- One of two feet that carry a landing skid on its legs.
- Datum: the crossing of leg axis and skid axis. The angle between them is 81.6°, with the leg leaning along the skid. It also leans 13.5° across the skid, toward the aircraft's middle.
- Skid: carbon tube, 30 mm outside. It runs straight through and is slid in from one end through both feet.
- Leg: carbon tube, 32 mm outside, ending 21 mm above the datum.
- The skid stands on a rubber cap at each end, 44 mm across; the caps are 640 mm apart, with both feet between them.
- The ground is 22 mm below the skid's axis, and the foot mustn't touch it.
- The worst landing puts 900 N down the leg.
- Mud, water and grit.
- 240 a year, one design for front, rear, left and right.

Two tubes that cross at 81.6° suit a turned body with one slanted cross bore. It is 6061 bar, 40 mm across, turned and bored for the leg, then bored across at 30.1 mm for the skid. Turned half round on its leg, the same piece fits front and rear.

The leg is bonded 41 mm deep into a 32.1 mm bore. Over that bond 900 N is only 0.2 MPa, and the leg also stands on the bore's floor, so the adhesive isn't alone. Solid metal stays between the two bores.

Below the skid the body ends 20 mm from the datum in a near hemisphere. That leaves about 5 mm of wall under the tube and, with the leg's lean, 1.8 mm of air to the ground while the skid is unloaded, and the round end slides over grit. The air is too little for the worst landing: with 900 N on each leg the skid, 2 mm in the wall and taken at 70 GPa, sags by up to 6 mm between its caps, and on caps 44 mm across the foot strikes the ground. No shape of foot cures that, as even the bare tube would clear the ground by only 1 mm. The caps' designer is therefore asked for 60 mm across instead of 44; the ground is then 30 mm below the skid's axis, and of the foot's 9.8 mm of air the sag leaves 3.8 mm for the rubber's give. Skid and legs keep their places under the frame, and the whole aircraft stands 8 mm higher, so the foot's angle and shape suit either cap. A shallow groove runs round the body near the leg's mouth.

The part in CadQuery (millimetres):

```python
"""Skid tee."""

import math
import cadquery as cq

THICK = 4.76
FRAME_Z = 600
LOWER_Z = FRAME_Z - THICK  # height above the ground at which the legs' axes start, under the frame
SKID_X = 360
SKID_Z = 22  # on caps 44 mm across; on 60 mm caps skid and frame both stand 8 mm higher, and the slant stays
SKID_D = 30
LEG_D = 32
LEG_TOP_X = 222
LEG_TOP_HALF = 24
LEG_FOOT_HALF = 111
LEG_RUN = cq.Vector(SKID_X - LEG_TOP_X, LEG_FOOT_HALF - LEG_TOP_HALF, LOWER_Z - SKID_Z)
TEE_SLANT = math.degrees(math.asin(LEG_RUN.y / LEG_RUN.Length))
TEE_SEAT = 21
TEE_D, TEE_BORE = 40, SKID_D + 0.1
TEE_R = TEE_D / 2
SOCKET_R = (LEG_D + 0.1) / 2

skid = (
    cq.Workplane("YZ")
    .circle(TEE_BORE / 2)
    .extrude(TEE_D, both=True)
    .rotate((0, 0, 0), (0, 1, 0), -TEE_SLANT)
)

tee = (
    cq.Workplane("XZ")
    .moveTo(0, -TEE_R)
    .lineTo(TEE_R - 19, -TEE_R)
    .tangentArcPoint((TEE_R, -TEE_R + 19), relative=False)
    .lineTo(TEE_R, 53)
    .lineTo(TEE_R - 1, 53)
    .lineTo(TEE_R - 1, 55)
    .lineTo(TEE_R, 55)
    .lineTo(TEE_R, 62 - 1)
    .lineTo(TEE_R - 1, 62)
    .lineTo(SOCKET_R + 0.5, 62)
    .lineTo(SOCKET_R, 62 - 0.5)
    .lineTo(SOCKET_R, TEE_SEAT)
    .lineTo(0, TEE_SEAT)
    .close()
    .revolve(360, (0, 0, 0), (0, 1, 0))
    .cut(skid)
)

result = tee
```
